The last gear of a toy gearbox also carries the road wheel. Levels run outward along the axle from the housing's seam.

- Driven by a PA6 pinion: 15 teeth, module 0.5, shift +0.25, tip radius 4.43, 11.25 mm away, between levels 5.1 and 7.8. Ratio 2:1.
- Runs in a 5.6 mm housing bore from 8.2 to 10.0.
- The inner end of the axle is a bought steel pin, 2 × 20 ±0.5 mm, running in the far housing half. It must stand 13.5 mm out of this gear's inner end face.
- The gear below ends at 5.3; leave 0.15 float there and at the housing wall.
- The shaft's end is a customer's standard: 5.4 mm round, flats 3.7 apart, tip at 18.4. A 2.2 mm tapping screw enters it by 4.4 mm.
- 35 mN m at stall, 110 rpm, 0.5 N at the tyre.
- 200,000 a year, no machining.

Gear and shaft are one acetal moulding, so no joint has to pass the 35 mN m. Two to one on 15 teeth gives 30, with a shift of −0.25 to keep the centres at 11.25. At stall the teeth carry 35/7.5 = 4.7 N on a 1.8 mm face.

The shaft is round through the bearing and up to level 10.6, and flatted from there to the tip. A 7.6 mm shoulder ends at 8.05, 0.15 short of the wall.

The steel pin is pressed into a 1.96 mm hole, 2 % under size, over about 6.5 mm. The hole is 0.5 mm deeper than a nominal pin needs, so a long one doesn't bottom and the press sets how far it stands out.

From the tip a 1.9 mm pilot runs 5.2 mm deep and leaves 0.75 mm of plastic before the pin's hole. Beside this hole the wall is only about 0.8 mm near the tip, which the standard flats dictate, and the 0.3 mm chamfer thins it to about 0.5 mm at the end face.

CAD program (build123d, mm):

```python
"""Output gear."""

import math
from build123d import *

DRAFT = 0.6
BOTTOM = (Align.CENTER, Align.CENTER, Align.MIN)
BOX_W = 18.8
WALL = 1.2
FLOOR = BOX_W / 2 - WALL
COLLAR_D = 7.6
SHAFT_D, SHAFT_FLATS, SHAFT_OUT, SHAFT_ROUND, SHAFT_PILOT = 5.4, 3.7, 9, 1.2, 1.9  # the standard TT gear motor shaft
PRESS = 0.04
END_PLAY = 0.15
PILOT_L = 5.2
PIN_D = 2
PIN_LEAD = 0.3
PIN_OVER = 0.5  # ISO 2338 lets the pin be so much longer or shorter
AXLE_PIN_L, AXLE_PIN_Z = 20, END_PLAY - FLOOR
AXLE_PIN_END = AXLE_PIN_Z + AXLE_PIN_L + PIN_OVER  # the floor of its hole; the press stops on the gear's thrust ring, so every pin stands out alike
MODULE, PRESSURE, BACKLASH, ROOT_ROUND = 0.5, 20, 0.1, 0.25
SLOW_WHEEL = (30, -0.25, 1.2, 1.4)
FIRST_Z = (-1.8, -1.3, 0.6, 5.3)
OUTPUT_Z = (FIRST_Z[3] + END_PLAY, 5.95, 7.75, FLOOR - END_PLAY)
HUB_D = 6.8
THRUST_D = 4.4
THRUST_H = 0.5


def rods(spots, d, z0, z1, draft=0, mode=Mode.ADD):
    """Round pins or holes at the spots, d across at z0 and narrowing by the draft toward z1."""
    h = abs(z1 - z0)
    with Locations(*[Location((x, y, z0), (0 if z1 > z0 else 180, 0, 0)) for x, y in spots]):
        if draft:
            Cone(d / 2, d / 2 - h * math.tan(math.radians(draft)), h, align=BOTTOM, mode=mode)
        else:
            Cylinder(d / 2, h, align=BOTTOM, mode=mode)


def flatted(d, flats, plane=Plane.XY):
    """A circle with two flats."""
    with BuildSketch(plane) as section:
        Circle(d / 2)
        Rectangle(2 * d, flats, mode=Mode.INTERSECT)
    return section.sketch


def level(z):
    return Plane.XY.offset(z)


def polar(r, angle):
    return r * math.cos(angle), r * math.sin(angle)


ORIGIN = [(0, 0)]


def half_tooth(gear, r):
    """Half the angle that an involute tooth fills at radius r."""
    teeth, shift = gear[:2]
    pressure = math.radians(PRESSURE)
    roll = math.acos(min(MODULE * teeth / 2 * math.cos(pressure) / r, 1))
    at_pitch = (math.pi / 2 + 2 * shift * math.tan(pressure) - BACKLASH / 2 / MODULE) / teeth
    return at_pitch + math.tan(pressure) - pressure - math.tan(roll) + roll


def toothed(gear, z):
    """A spur gear's outline at the level z, one tooth on +X, its roots rounded."""
    teeth, shift, addendum, dedendum = gear
    pitch = MODULE * teeth / 2
    root, tip = pitch + MODULE * (shift - dedendum), pitch + MODULE * (shift + addendum)
    round_end = root + MODULE * ROOT_ROUND
    foot = max(round_end, pitch * math.cos(math.radians(PRESSURE)))
    radii = (foot, (foot + tip) / 2, tip)
    edges, step = [], 2 * math.pi / teeth
    for k in range(teeth):
        up = [polar(r, k * step - half_tooth(gear, r)) for r in radii]
        down = [polar(r, k * step + half_tooth(gear, r)) for r in radii[::-1]]
        near, far = k * step + half_tooth(gear, foot), (k + 1) * step - half_tooth(gear, foot)
        edges += [Edge.make_three_point_arc(*up), Edge.make_line(up[-1], down[0]), Edge.make_three_point_arc(*down)]
        edges.append(Edge.make_three_point_arc(polar(round_end, near), polar(root, (near + far) / 2), polar(round_end, far)))
        if foot > round_end:
            edges += [Edge.make_line(polar(foot, a), polar(round_end, a)) for a in (near, far)]
    return Face(Wire(edges)).translate((0, 0, z))


def gear_bore(fit, z0, z1):
    """The bore for the 2 mm pin, larger than it by the fit, with a lead-in at z0."""
    rods(ORIGIN, PIN_D + fit, z0, z1, mode=Mode.SUBTRACT)
    rods(ORIGIN, PIN_D + fit + 2 * PIN_LEAD, z0, z0 + PIN_LEAD + 0.1, 45, Mode.SUBTRACT)


def gear_hub(end, back):
    """The thrust ring, and the hub between it and the wheel's back where the gear is that long."""
    ledge = end + THRUST_H
    rods(ORIGIN, THRUST_D, ledge, end, 10)
    if back - ledge > 0.1:
        rods(ORIGIN, HUB_D, back, ledge, 1)


hub, back, face, shoulder = OUTPUT_Z
round_end, tip = BOX_W / 2 + SHAFT_ROUND, BOX_W / 2 + SHAFT_OUT
with BuildPart() as gear:
    extrude(flatted(SHAFT_D, SHAFT_FLATS, level(round_end)), tip - round_end, taper=0.5)
    chamfer(gear.faces().sort_by(Axis.Z)[-1].edges(), 0.3)
    extrude(toothed(SLOW_WHEEL, back), face - back, dir=(0, 0, 1))
    rods(ORIGIN, SHAFT_D, back, round_end)
    gear_hub(hub, back)
    rods(ORIGIN, COLLAR_D, face, shoulder, 10)
    gear_bore(-PRESS, hub, AXLE_PIN_END)
    rods(ORIGIN, SHAFT_PILOT, tip, tip - PILOT_L, DRAFT, Mode.SUBTRACT)

result = gear.part
```
